The column of a wooden model arm stands on top of two upright cheeks on a turntable, its side plates flush with them. Each cheek needs a piece on its outer face that ties the column's rear to the turntable.

Datum: the column's foot bolt, x to the rear, y up.
- Turntable: top face at y −36.5, 5 mm thick, with a slot from x −2.1 to 8.1 that is 5.2 wide, against the cheek.
- M3 x 16 screw: comes up through the turntable at x 18.5, 2.75 from the cheek's face. It needs a nut in your piece.
- M4 cross bolt: at (18.5, −10). On one side of the arm it is already in place when your piece goes on.
- Foot bolt: has a 9 mm washer on the same face.

The arm's weight lifts the rear with about 2 N a side, and children will add knocks. Two per arm, 10,000 a year.

The difficulty is getting it on. The tab must drop into the turntable, yet the M4 bolt already stands through the place. A round hole would block that. I cut an upright slot with 8 mm of travel: the bracket goes over the bolt raised, then drops, and its 5 mm tab enters. The bolt ends at the top of the slot, under about 7 mm of wood.

It is 5 mm birch plywood, laser cut, so the tab fills the slot with 0.2 mm of play.

The M3 nut sits in a pocket 6 mm above the lower edge, open at both faces, and the cheek backs it. The slit for the screw is 11.5 mm deep; the screw reaches 11 mm above the turntable. The 6 mm of wood under the nut takes the 2 N and the tightening.

The front edge slopes back and passes 9 mm from the foot bolt's centre, well clear of its washer. The upper corners are rounded for hands.

The model, in build123d:

```python
"""Rear bracket."""

import math
from build123d import *

PLY = 5
PLAY = 0.2  # of a tab in its slot, and of a pivot along its bolt
HOLE = {2: 2.9, 2.5: 2.9, 3: 3.3, 4: 4.3, 5: 5.3}  # the beam cuts clean holes down to 0.7 of the thickness
NUT = {2.5: (5, 2), 3: (5.5, 2.4), 4: (7, 3.2), 5: (8, 4.7)}  # ISO 4032: across flats, height
SQUARE_NUT = (4, 1.2)  # DIN 562 M2: across, height
LEAD_IN = 0.6  # chamfer at the tip of a tab or pin
FOOT_H = 3
RIB_H = 37
Z_FLOOR = FOOT_H + PLY
Z_CEILING = Z_FLOOR + RIB_H
Z_DECK = Z_CEILING + PLY
TABLE_GAP = 6.5
Z_TABLE = Z_DECK + TABLE_GAP
Z_BED = Z_TABLE + PLY
FOOT = Vector(10, 98)
BED = Z_BED - FOOT.Y
HEEL = Vector(18.5, -10)
CHEEK_REAR = 30
REAR_FRONT = -3.5
REAR_TAB = (-2, 8)
REAR_SLOT = 8


def outline(*corners):
    """A polygon; a corner with a third number is rounded to that radius."""
    face = Face(Wire.make_polygon([Vector(*c[:2]) for c in corners]))
    for x, y, radius in (c for c in corners if len(c) == 3):
        face = face.fillet_2d(radius, [face.vertices().sort_by_distance((x, y, 0))[0]])
    return face if face.normal_at().Z > 0 else -face


def box(x, y, play=0):
    """A rectangle over the spans x and y, with play added to both sizes."""
    (x0, x1), (y0, y1), d = sorted(x), sorted(y), play / 2
    return outline((x0 - d, y0 - d), (x1 + d, y0 - d), (x1 + d, y1 + d), (x0 - d, y1 + d))


def tab(x, root, length):
    """A tenon over the span x that points down from root, with a lead-in at its tip."""
    (x0, x1), tip = x, root - length
    return outline((x0, root), (x0, tip + LEAD_IN), (x0 + LEAD_IN, tip), (x1 - LEAD_IN, tip), (x1, tip + LEAD_IN), (x1, root))


def about(middle, size):
    return middle - size / 2, middle + size / 2


def t_slot(size, mouth, way, depth, lip, across_corners=False):
    """A slit for a screw that enters the edge at mouth, and a pocket for its nut behind a lip."""
    flats, height = SQUARE_NUT if size == 2 else NUT[size]
    pocket = flats / math.cos(math.radians(30)) if across_corners else flats
    with Locations(Location(Vector(mouth), way)):
        add(box((-1, depth), about(0, size + 0.3)), mode=Mode.SUBTRACT)
        add(box((lip, lip + height + PLAY), about(0, pocket + PLAY)), mode=Mode.SUBTRACT)


RIB_LIP = 6

with BuildPart() as part:
    with BuildSketch():
        add(outline((REAR_FRONT, BED), (CHEEK_REAR + 0.5, BED), (27, -1, 7), (12, 0, 7), (REAR_FRONT, -18, 5)))
        add(tab(REAR_TAB, BED, PLY))
        with Locations(HEEL - (0, REAR_SLOT / 2)):
            SlotCenterToCenter(REAR_SLOT, HOLE[4], rotation=90, mode=Mode.SUBTRACT)
        t_slot(3, (HEEL.X, BED), 90, 11.5, RIB_LIP, across_corners=True)
    extrude(amount=PLY)

result = part.part
```
